This block carries the thread of a bench vice's M10 x 1.5 screw and takes its reaction. The screw runs level, 9.5 mm above a flat iron table, and pushes the jaw with up to 1,000 N, so the block is thrust toward the front edge of the table. Two M5 tapped holes in the table lie 18 mm to each side of the screw's axis, on a line 8 mm behind that edge. The screw is turned by hand, often with grinding dust on it. Yearly need: 20,000.

Thrust 9.5 mm above the table tries to tip the block over its front edge. With a 14 mm long foot and the M5 screws on its centre line, they hold 1,000 × 9.5 / 7 = 1.36 kN between them.

The same 14 mm gives the M10 thread more than nine turns, enough to cut it directly in die-cast A380 without an insert. An arch of 10.5 mm radius leaves about 5 mm of metal over the thread, while the wings stay 10 mm high.

The screw heads sink into pockets with a 4 mm floor. Two hollows from below keep the metal beside the thread from becoming a thick lump. A slide in the die cores the bore, which is then drilled and tapped; the rest is powder coated.

The part in CadQuery (millimetres):

```python
"""Nut block."""

from math import radians, tan
import cadquery as cq

DRAFT = 1.5
CORE_DRAFT = 3
CAST_WALL = 3
TABLE_Z = 23
VICE_Z = 32.5
BLOCK_W = 49
BLOCK_L = 14
BLOCK_H = 10
BLOCK_SEAT = 4
BLOCK_PITCH = 36

JAW_AXIS = VICE_Z - TABLE_Z


def rod(d, z):
    """A cylinder along y, longer than the block, with its axis at height z."""
    return cq.Workplane("XZ", origin=(0, BLOCK_L, z)).circle(d / 2).extrude(2 * BLOCK_L)


# Base, with drafted sides and a rounded top edge
base = (
    cq.Workplane("XY")
    .placeSketch(cq.Sketch().rect(BLOCK_W, BLOCK_L).vertices().fillet(2))
    .extrude(BLOCK_H, taper=DRAFT)
    .faces(">Z")
    .edges()
    .fillet(1)
)

# Round boss for the nut, its ends drafted in line with the base
boss = rod(21, BLOCK_H - 1).intersect(
    cq.Workplane("XY").rect(24, BLOCK_L).extrude(25, taper=DRAFT)
)

# The roots of the boss on top of the base are filleted
block = (
    base.union(boss)
    .edges(cq.selectors.BoxSelector((-11, -1, BLOCK_H - 0.05), (11, 1, BLOCK_H + 0.05)))
    .fillet(1)
)

# Cored screw holes, each with a seat for the head
slope = tan(radians(4))
screw = (
    cq.Workplane("XZ")
    .polyline([
        (0, 0),
        (6 / 2 - BLOCK_SEAT * slope, 0),
        (6 / 2, BLOCK_SEAT),
        (9.8 / 2 - (BLOCK_H - BLOCK_SEAT) * slope, BLOCK_SEAT),
        (9.8 / 2, BLOCK_H),
        (0, BLOCK_H),
    ])
    .close()
    .revolve(360, (0, 0, 0), (0, 1, 0))
)
for s in (-1, 1):
    block = block.cut(screw.translate((s * BLOCK_PITCH / 2, 0, 0)))

# Pockets in the underside
pocket = (
    cq.Workplane("XY")
    .slot2D(4 + 4.5, 4.5, 90)
    .extrude(BLOCK_H - CAST_WALL, taper=CORE_DRAFT)
    .faces(">Z")
    .edges()
    .fillet(1)
)
for s in (-1, 1):
    block = block.cut(pocket.translate((s * 8.5, 0, 0)))

# M10 thread for the screw, right through at its full diameter
result = block.cut(rod(10, JAW_AXIS))
```
